We need a member that joins the two uprights of a press brake low down at the rear, so that they stay parallel when the machine is craned and set on its feet.

The uprights are 45 mm steel plates with inner faces 2100 mm apart. Measured from the floor and from their rear edges, the member may lie anywhere from 10 to 300 mm up and up to 180 mm forward.

Setting the machine down can push or pull it lengthwise with 5 kN. Fitters will also stand on it: 1.5 kN at mid-span.

The finished frame goes through a stress-relief furnace at about 600 °C and is then painted. 300 a year.

The lengthwise force is small, so the person standing at mid-span is the load to check. I take rectangular tube in S235, 60 x 140 x 5 mm, with its tall side upright. A load of 1.5 kN over 2100 mm gives 0.79 kN·m, or 13 N/mm², and the tube sags 0.3 mm even if its ends are taken as free to turn.

It is sawn square to 2100 mm and welded between the plates, so it needs no end plates. The welds close both ends. Air trapped inside would blow through the last weld as it closes, and press on the walls in the furnace, so a 6 mm vent is drilled in the underside, where water cannot stand in it.

The part in CadQuery (millimetres):

```python
"""Rear tie. Its origin is the middle of the tube, 87 above the floor and 75 forward of the uprights' rear edges; x runs along the tube, z up."""

import cadquery as cq

INNER_X = 1050
TIE_W = 60
TIE_H = 140
TIE_WALL = 5

bore = (
    cq.Workplane("YZ")
    .rect(TIE_W - 2 * TIE_WALL, TIE_H - 2 * TIE_WALL)
    .extrude(INNER_X, both=True)
    .edges("|X")
    .fillet(3)
)
vent = cq.Workplane("XY", origin=(0, 0, -TIE_H / 2)).circle(6 / 2).extrude(TIE_H / 2)  # vent

tie = (
    cq.Workplane("YZ")
    .rect(TIE_W, TIE_H)
    .extrude(INNER_X, both=True)
    .edges("|X")
    .fillet(8)
    .cut(bore)
    .cut(vent)
)

result = tie
```
